- Covers the left hip of a lifting exoskeleton and carries the wearer's own emergency stop. Five a year.
- Datum: the hip's pitch axis in the leg's middle plane; x forward, y outboard, z up.
- Inside runs an aluminium arm, y = ±14, with 4.5 holes at (−58, 0) and (−122, 0). M4 screws come through it from the wearer's side. Between the holes a pocket, x = −112 to −68 and z = ±20, is sunk to y = 2; a 12 hole in its floor at (−90, 4) takes the stop button's lead.
- Hoses lie on the arm up to z = 43. At the front they and a crank, 28 wide, leave upward and forward.
- At the hip axis a sensor cup 62 across reaches y = 54 and turns with the thigh, which swings from 15° back to 95° forward.
- A liner closes the wearer's side at y = −43.2. Another cover follows behind x = −140.
- Stop button: 22 mm, with a 27 nut behind the panel and 36 deep. It must be found by hand and stand a hard slap.

The button needs depth: 36 from its panel's outer face, with the floor of the arm's pocket at y = 2. A panel at y = 57 leaves 19, so the button alone would let the cover lie closer to the arm. It stands out this far to hide most of the sensor cup's height.

The rest is a faceted shell with a 2.5 wall and edges rounded by 10. Under the button, at x = −90, a pad 40 across is 5 thick, so a slap does not flex the skin. Its hole is 22.3.

Openings follow what moves. A radius of 37 round the hip axis clears the cup by 6 and runs on downward. A slot 42 wide lets out crank and hoses. A notch 78 wide in front lets the thigh swing up. The underside is largely open.

Two 12 mm posts stand on the arm's outer face and hold melted-in M4 inserts, so no screw shows outside. Such a shell, five times a year, is printed in PA12 powder and painted.

CAD program (build123d, mm):

```python
"""Waist cover left."""

import functools
from math import acos, atan2, cos, degrees, dist, radians, sin
from build123d import *

TONGUE = 14
WAIST_FIXINGS = dict(front=[(-58, 0), (-122, 0)], rear=[(-171, 8), (-171, -16)])
WALL = 2.5
SEAM = 0.2
LINER_Y = -43
WAIST = [((-40, 42), [(52, 38), (-118, 44), (-268, 38), (-210, -36), (-61, -25), (28, -17), (49, -4)]),
         ((-40, 14), [(-342, 10), (-320, -54)]), ((46,), [(-60, 26), (-240, 22), (-225, -22), (-60, -12)])]
WAIST_SPLIT, WAIST_OPEN = -140, -290
HIP_STOP, HIP_STOP_SEAT = (-90, 4), (57, 52)  # the wearer's own stop button, on the left hip
X, Y, Z = Vector(1, 0, 0), Vector(0, 1, 0), Vector(0, 0, 1)
CUT, KEEP = Mode.SUBTRACT, Mode.INTERSECT
STANDING = (Align.CENTER, Align.CENTER, Align.MIN)


def polar(radius, angle, centre=(0, 0)):
    return centre[0] + radius * cos(radians(angle)), centre[1] + radius * sin(radians(angle))


def outline(*corners):
    """A polygon; a third number rounds that corner."""
    with BuildSketch() as s:
        with BuildLine():
            Polyline(*[c[:2] for c in corners], close=True)
        make_face()
        for c in corners:
            if len(c) > 2:
                fillet(s.vertices().sort_by_distance((*c[:2], 0))[0], c[2])
    return s.sketch


def box(u0, u1, v0, v1, radius=0):
    with BuildSketch() as s:
        with Locations(((u0 + u1) / 2, (v0 + v1) / 2)):
            Rectangle(abs(u1 - u0), abs(v1 - v0))
        if radius:
            fillet(s.vertices(), radius)
    return s.sketch


def discs(d, *centres):
    with BuildSketch() as s:
        with Locations(*(centres or [(0, 0)])):
            Circle(d / 2)
    return s.sketch


def lobes(*circles):
    """The outline that a belt takes round circles (u, v, radius), listed anticlockwise."""
    pairs = list(zip(circles, circles[1:] + circles[:1]))
    normals = [degrees(atan2(b[1] - a[1], b[0] - a[0]) - acos((a[2] - b[2]) / dist(a[:2], b[:2]))) for a, b in pairs]
    with BuildSketch() as s:
        with BuildLine():
            for k, (a, b) in enumerate(pairs):
                sweep_angle = (normals[k] - normals[k - 1]) % 360
                ThreePointArc(*[polar(a[2], normals[k - 1] + sweep_angle * f, a) for f in (0, 0.5, 1)])
                Line(polar(a[2], normals[k], a), polar(b[2], normals[k], b))
        make_face()
    return s.sketch


def along_x(sketch, a, b, mode=Mode.ADD):
    """Extrudes a sketch in (y, z)."""
    extrude(Plane.YZ.offset(a) * sketch, b - a, dir=X, mode=mode)


def along_y(sketch, a, b, mode=Mode.ADD):
    """Extrudes a sketch in (x, z)."""
    extrude(Plane.XZ.offset(-a) * sketch, b - a, dir=Y, mode=mode)


def along_z(sketch, a, b, mode=Mode.ADD):
    """Extrudes a sketch in (x, y)."""
    extrude(Plane.XY.offset(a) * sketch, b - a, dir=Z, mode=mode)


def holes(mouths, way, d, depth, lead=0):
    with Locations(*[Plane(tuple(at), z_dir=way) for at in mouths]):
        Cylinder(d / 2, depth, align=STANDING, mode=CUT)
        if lead:
            Cone(d / 2 + lead, d / 2, lead, align=STANDING, mode=CUT)


def on_y(y, points):
    return [(x, y, z) for x, z in points]


def pod(layers, radius):
    """A faceted body with all edges rounded."""
    with BuildPart() as p:
        ConvexPolyhedron([(x, y, z) for ys, corners in layers for y in ys for x, z in corners])
        offset(amount=radius)
    return p.part


def shell(layers, radius):
    add(pod(layers, radius))
    add(pod(layers, radius - WALL), mode=CUT)


@functools.cache
def waist_skin():
    with BuildPart() as p:
        shell(WAIST, 10)
        along_y(lobes((0, 0, 37), (4, -60, 42)), -60, 70, CUT)
        along_z(box(-12, 90, -21, 21, 8), -60, 70, CUT)  # crank and hoses
        along_z(outline((WAIST_OPEN, LINER_Y - SEAM), (44, LINER_Y - SEAM), (44, 36), (-245, 36), (WAIST_OPEN, 24)), -80, -12, CUT)  # the rim follows the flank, and keeps the wall's thickness
        along_x(box(-39, 39, -80, 30, 5), 0, 90, CUT)  # the thigh swings up into this
        along_y(box(WAIST_OPEN, WAIST_SPLIT, -80, 45) + box(WAIST_OPEN, -266, 0, 60), -60, -30, CUT)  # all behind the seam: it takes nothing from this cover
    return p.part


def cover(skin, layers, edge, fixings, face):
    """What lies outboard of the liner, with bosses for inserts that stand on the link's face."""
    with BuildPart() as p:
        along_y(discs(12, *fixings), face, 70)
        add(pod(layers, edge - 1), mode=KEEP)
        add(skin)
        split(bisect_by=Plane.ZX.offset(LINER_Y + SEAM))
        holes(on_y(face, fixings), Y, 5, 11)
    return p.part


@functools.cache
def waist_front():
    """The waist cover is longer than the printer, so it has a seam"""
    with BuildPart() as p:
        add(cover(waist_skin(), WAIST, 10, WAIST_FIXINGS["front"], TONGUE))
        split(bisect_by=Plane.YZ.offset(WAIST_SPLIT + SEAM))
    return p.part


with BuildPart() as p:
    add(waist_front())
    along_y(discs(40, HIP_STOP), *HIP_STOP_SEAT[::-1])  # seat of the stop button, 22.3 to IEC 60947-5
    along_y(discs(22.3, HIP_STOP), 40, 70, CUT)

result = p.part
```
